A robot cart's column is a steel channel, 120 mm wide, that stands on a 4 mm steel floor; this part braces the joint on either side of it. Take the corner where the column's flat, 4 mm thick side meets the floor as the datum. A weld bead runs along that corner, and a foot boss of 24 mm diameter stands on the floor with its centre 100 mm out. The cart lifts a foot at a sideways moment of 158 N m, so each brace passes at most about 790 N up or down between floor and column, some 40 mm out from the corner. It stays inside a closed cabinet, and 400 are needed a year.

The force is small, so this is a matter of spreading it into two thin sheets. I laser cut a plate of 4 mm S235, as thick as the walls that it is welded to. It runs 160 up the column and 80 along the floor, which ends 8 short of the foot boss. Along the column 152 mm of edge touches, and 790 N at 40 mm is 32 N m; over 4 x 152²/6 = 15,400 mm³ that is 2 MPa.

The inner corner is cut off by 8 so that the plate clears the bead already there. Both far ends are 10 wide instead of pointed, so that the weld has metal to end on. A flat blank with straight edges needs no bending and fits either side.

The part in build123d (millimetres):

```python
"""Gusset."""

from build123d import *

SPINE_T = 4
GUSSET = (80, 160)


def outline(points, plane=Plane.XY):
    """A polygon of (u, v) corners. A third number chamfers the corner or, if negative, rounds it."""
    with BuildSketch(plane) as sketch:
        Polygon(*[p[:2] for p in points], align=None)
        for u, v, size in (p for p in points if len(p) == 3):
            corner = sketch.vertices().sort_by_distance((u, v, 0))[0]
            chamfer(corner, size) if size > 0 else fillet(corner, -size)
    return sketch.sketch


with BuildPart() as gusset:
    extrude(outline([(0, 0, 8), (GUSSET[0], 0), (GUSSET[0], 10), (10, GUSSET[1]), (0, GUSSET[1])]), SPINE_T, dir=(0, 0, 1))

result = gusset.part
```
